An idle gear makes two gripper jaws move equally and oppositely. Heights are from the floor it runs on.
- It meshes with two identical racks, one turned half round from the other, module 0.5, 20°, 2.7 thick, their pitch lines 3.675 to each side of its axis.
- Jaw centring must be exact, with least backlash.
- It turns 208° on a fixed journal, 2.985 across and 2.9 high, with a 2.8 head up to 4.3.
- A 2.85 screw crosses the axis with its underside at 4.63 and must keep the gear from lifting off.
- The jaws' backs pass at 2.9, to within 2.4 of the axis.
- Torque: 0.31 N·m when one jaw is blocked.
- It drops into mesh from above.
- 1,000 a year, greased, indoor.

With identical racks on opposite sides, the tooth count has to be even, or the jaws would stand off centre. Fourteen teeth give a pitch radius of 3.5; a shift of 0.35 modules puts the racks' lines at 3.675 and avoids undercut. The blank is turned from 16MnCr5 and hobbed, then case hardened, and the bore and running face are ground. Only 0.02 of backlash is taken off the teeth.

The teeth are 2.4 wide, so the jaws still clear them when the gear has lifted. Above them a hub 4.4 across rises to 4.45, which leaves 0.18 under the screw; its radius of 2.2 stays inside the jaws' 2.4. The lower tooth edges are chamfered to find the racks.

The model, in CadQuery:

```python
"""Pinion. Axis Z, a tooth on +X; the teeth are chamfered at z = 0, where they enter the racks."""

import math
import cadquery as cq

MODULE, TEETH, SHIFT, PRESSURE_ANGLE, BACKLASH = 0.5, 14, 0.35, 20, 0.02  # the backlash comes off the pinion only
PINION_T = 2.4  # narrower than the racks: the jaws pass over its teeth also when it lies against the middle screw
PINION_BORE, PINION_LEAD = 3, 0.3
HUB_D, HUB_L = 4.4, 2.05  # ends just under the middle screw, which keeps the pinion on its axle
AXLE_EDGE = 0.15
PITCH_R, TOOTH_PITCH = MODULE * TEETH / 2, MODULE * math.pi
PINION_TIP_R = PITCH_R + MODULE * (1 + SHIFT)


def turned(profile):
    """A solid of revolution about Z from its half section (radius, z)."""
    return cq.Workplane("XZ").polyline(profile).close().revolve(360, (0, 0), (0, 1))


pressure = math.radians(PRESSURE_ANGLE)
base_r, root_r = PITCH_R * math.cos(pressure), PITCH_R - MODULE * (1.25 - SHIFT)
thickness = TOOTH_PITCH / 2 + 2 * SHIFT * MODULE * math.tan(pressure) - BACKLASH
lead = turned([(PINION_TIP_R - 2 * PINION_LEAD, -PINION_LEAD), (PINION_TIP_R + PINION_LEAD, -PINION_LEAD), (PINION_TIP_R + PINION_LEAD, 2 * PINION_LEAD)])


def at(r, side):
    roll = math.acos(min(base_r / r, 1))
    angle = thickness / (2 * PITCH_R) + math.tan(pressure) - pressure - math.tan(roll) + roll
    return (r * math.cos(angle), side * r * math.sin(angle))


radii = [base_r + (PINION_TIP_R - base_r) * k / 5 for k in range(6)]
tooth = (
    cq.Workplane("XY")
    .lineTo(*at(base_r, -1))
    .spline([at(r, -1) for r in radii[1:]], includeCurrent=True)
    .threePointArc((PINION_TIP_R, 0), at(PINION_TIP_R, 1))
    .spline([at(r, 1) for r in radii[-2::-1]], includeCurrent=True)
    .close()
    .extrude(PINION_T)
)

pinion = cq.Workplane("XY").circle(root_r).extrude(PINION_T)
for k in range(TEETH):
    pinion = pinion.union(tooth.rotate((0, 0, 0), (0, 0, 1), 360 * k / TEETH))
pinion = (
    pinion.cut(lead)
    .union(cq.Workplane("XY").circle(HUB_D / 2).extrude(PINION_T + HUB_L))
    .faces("<Z")
    .workplane(origin=(0, 0, 0))
    .cskHole(PINION_BORE, PINION_BORE + 2 * AXLE_EDGE, 90)
)

result = pinion
```
